- Lifts a quarter of an 80 g toy quadcopter: 20 g in hover, 28 g at 28,000 rpm. Turns counter-clockwise seen from above. Two of the four rotors do; the other two carry a clockwise twin, of the same colour and on the same shaft.
- Datum: the rotor's axis, with z up from the guard ring's reference plane.
- Motor shaft: 1.0 mm across, plain, ending at z = 7.7 mm.
- Motor cap beneath: its top is at z = 3.0 mm and does not turn.
- Guard ring: 27 mm inner radius at its narrowest, top at z = 5.5 mm.
- Torque: about 1.3 mN m at full throttle, 3 mN m when blocked.
- It hits walls and grass, gets wet, and is sold as a spare that owners push on by hand.
- 200,000 a year, spares not counted.

A blade that strikes a wall should bend, so I mould the propeller in polypropylene. At 51 mm across, its tips lie 1.5 mm inside the ring's narrowest radius and turn about 1 mm above its top.

The pitch is 24 mm a turn: at 28,000 rpm that is 467 × 0.024 = 11 m/s, above the roughly 7.5 m/s of air that 28 g of lift draws through the disc. Near the hub that pitch would stand the blade too steep, so the angle is held at 30° there. The chord is widest, 10.1 mm, at 16 mm radius. The section is cambered, about 1 mm thick, with 0.5 mm edges so that the mould fills.

The hub starts at z = 3.8, 0.8 mm above the cap. Three flat lands in its bore leave 0.92 mm for the 1.0 mm shaft and grip it over most of 3.9 mm. The shaft's end stops on a shoulder, and a 0.5 mm vent above lets the air out.

The clockwise twin has the same colour and fits the same shaft. A wrong one pushes its corner of the aircraft down and tips it over at take-off, and plain blades would not tell an owner which is which. So both blades carry a raised letter A on top at 12 mm radius, 2 mm high and 0.2 mm proud. It needs its match: I ask the twin's designer for a B of the same size in the same place, and the designers of the front and rear frames for letters of that size on top of the guards' arms, beside the motors: A at front right and rear left, B at the other two.

CAD program (CadQuery, mm):

```python
"""Propeller CCW."""

import math
import cadquery as cq

SIDES = (1, -1)
MOTOR_TOP = 2.2
AXLE_D, AXLE_L = 1, 5.5
HUB_PRESS = 0.08
HUB_BORE_D = 1.2
HUB_VENT_D = 0.5
PROP_R, BLADE_Z = 25.5, 7
PROP_PITCH, ROOT_ANGLE, CAMBER = 24, 30, 0.05  # mm a turn, the steepest blade angle, and the camber as a share of the chord
BLADE_ROWS = ((1.2, 1.3, 1.1), (5, 2.6, 1.05), (10, 4.2, 1), (16, 4.9, 1), (21, 4.2, 0.95), (23.6, 3, 0.9), (25, 1.6, 0.85), (PROP_R, 0.5, 0.8))
AEROFOIL, BLADE_LAND = ((-1, 0), (-0.6, 0.65), (0, 0.95), (0.45, 1), (0.8, 0.75), (1, 0.1)), 0.5  # from the trailing edge on: place along the chord and share of the thickness above that of the edges
HUB_D, HUB_FOOT, HUB_TOP = 4.6, 3.8, 10.3
LETTER_H = 0.2
LETTER_A = ((13, 0.2), (11, 1), (11, 0.65), (11.45, 0.47), (11.45, -0.47), (11, -0.65), (11, -1), (13, -0.2))  # on a blade along +x, its feet toward the hub
LETTER_EYE = ((12.6, 0), (11.8, 0.33), (11.8, -0.33))


def turned(points):
    """A polygon of radius and height, revolved about an upright axis."""
    return cq.Workplane("XZ").polyline(points).close().revolve(360, (0, 0, 0), (0, 1, 0))


def post(d, start, end, draft):
    """A round boss or pin of diameter d at z = start, which widens toward z = end."""
    return turned(((0, start), (d / 2, start), (d / 2 + abs(end - start) * math.tan(math.radians(draft)), end), (0, end)))


def between(a, b, t):
    """Part of the way from one size to another."""
    return a + (b - a) * t


def blade_section(hand, r, half, thick):
    """Points y, z along the top and the underside of a blade along +x. Hand 1 turns counter-clockwise."""
    slope = min(PROP_PITCH / (2 * math.pi * r), math.tan(math.radians(ROOT_ANGLE)))
    return [[(hand * u * half, BLADE_Z + u * half * slope + 2 * half * CAMBER * (1 - u * u) + face * between(BLADE_LAND, thick, share) / 2) for u, share in AEROFOIL] for face in SIDES]


def letter_a():
    """The letter A as an upright prism through a blade along +x."""
    return cq.Workplane("XY").polyline(LETTER_A).close().polyline(LETTER_EYE).close().extrude(HUB_TOP)


def propeller(hand):
    sections = []
    for row in BLADE_ROWS:
        top, underside = blade_section(hand, *row)
        section = (
            cq.Workplane("YZ", origin=(row[0], 0, 0))
            .spline(top)
            .lineTo(*underside[-1])
            .spline(underside[::-1])
            .close()
        )
        sections.append(section.val())
    blade = cq.Workplane(obj=cq.Solid.makeLoft(sections))
    if hand == 1:  # the clockwise twin is to get a B
        blade = blade.union(blade.translate((0, 0, LETTER_H)).intersect(letter_a()))  # stands evenly proud of the blade's top

    p = post(HUB_D, HUB_FOOT, HUB_TOP, draft=-0.6).edges(">Z").fillet(1.6)
    p = p.union(blade).union(blade.rotate((0, 0, 0), (0, 0, 1), 180))

    # Three lands in the bore are crushed by the shaft, whose end stops on a shoulder under the vent
    depth = MOTOR_TOP + AXLE_L - HUB_FOOT
    foot = cq.Workplane("XY", origin=(0, 0, HUB_FOOT))
    lands = foot.polygon(3, 2 * (AXLE_D - HUB_PRESS)).extrude(depth)  # a triangle's corners lie twice as far out as its flats
    bore = foot.circle(HUB_BORE_D / 2).extrude(depth).intersect(lands)
    vent = turned(((0, HUB_FOOT), (HUB_BORE_D / 2 + 0.2, HUB_FOOT), (HUB_VENT_D / 2, HUB_FOOT + 0.6), (HUB_VENT_D / 2, HUB_TOP), (0, HUB_TOP)))
    return p.cut(bore).cut(vent)


result = propeller(1)
```
